Holds the motor of a vertical ball screw on the back plate of a moving robot head. The screw has its own thrust bearings, so no lifting force arrives here.

Requirements, from the motor's axis and its mounting face:
- Motor NEMA 17, shaft down: pilot 22 mm and 2 mm high, four M3 threads on a 31 mm square, 4.5 mm deep
- Motor with brake and encoder: 0.73 kg, centre of mass 45 mm above the face, torque 0.65 N·m
- Back plate: vertical, 28 mm behind the axis, drilled for countersunk M5 screws from behind
- A 20 mm coupling ends 12.5 mm below the face
- Head cover 24.5 mm to the right of the axis
- Sideways acceleration up to 20 m/s²
- 150 a year

With the thrust taken elsewhere, this is a shelf for 0.73 kg that must keep the motor over the screw.

It is a plain 6061 block of 44 × 50 × 12 mm, milled in two set-ups. The 12 mm thickness uses the height above the coupling and leaves 0.5 mm free. The 44 mm width carries the whole motor flange and clears the cover by 2.5 mm.

A bored hole of 22.1 mm centres the pilot. Four 3.4 mm holes take M3 × 16 screws from below, which enter the motor by 4 mm.

Two M5 threads in the back face hold the block. They stand at ±8.5 mm, between the rear motor screws. At 20 m/s² the motor pushes with 14.5 N, about 51 mm above them, so each takes 14.5 × 51/17 = 44 N. That is little for an M5, so two screws suffice.

The part in CadQuery (millimetres):

```python
"""Z motor mount."""

import cadquery as cq

PITCH = {3: 0.5, 4: 0.7, 5: 0.8, 6: 1, 8: 1.25, 12: 1.75}  # ISO metric coarse
CLEAR = {3: 3.4, 4: 4.5, 5: 5.5, 6: 6.6, 12: 13}  # ISO 273 clearance holes

TOOL_Y = 330
NEMA_17 = dict(pitch=31, pilot=22)
POST_Y = 465
ARM_TOP = 53
HEAD_BACK, Z_PLATE_T = POST_Y - ARM_TOP - TOOL_Y, 10
Z_FACE = HEAD_BACK - Z_PLATE_T
SCREW_AT = (38, 44)
MOUNT_HALF = 22
MOUNT_FORE = 22
Z_MOUNT_T = 12
MOUNT_SCREW_X = (-8.5, 8.5)

MOUNT_BACK = Z_FACE - SCREW_AT[1]

mount = (
    cq.Workplane("XY", origin=(0, -MOUNT_FORE, -Z_MOUNT_T))
    .box(2 * MOUNT_HALF, MOUNT_FORE + MOUNT_BACK, Z_MOUNT_T, centered=(True, False, False))
    .copyWorkplane(cq.Workplane("XY"))
    .hole(NEMA_17["pilot"] + 0.1)  # NEMA 17 pilot
    .copyWorkplane(cq.Workplane("XY"))
    .rarray(NEMA_17["pitch"], NEMA_17["pitch"], 2, 2)
    .hole(CLEAR[3])
)

# M5 blind tapped holes in the back: the thread, then the core drilled three pitches deeper
d, depth = 5, 7
core = round(d - PITCH[d] + 0.01, 1)
back = cq.Workplane("XZ", origin=(0, MOUNT_BACK, -Z_MOUNT_T / 2))
screws = [(x, 0) for x in MOUNT_SCREW_X]

mount = (
    mount.copyWorkplane(back)
    .pushPoints(screws)
    .circle(d / 2)
    .cutBlind(depth)
    .copyWorkplane(back)
    .pushPoints(screws)
    .circle(core / 2)
    .cutBlind(depth + 3 * PITCH[d])
)

result = mount
```
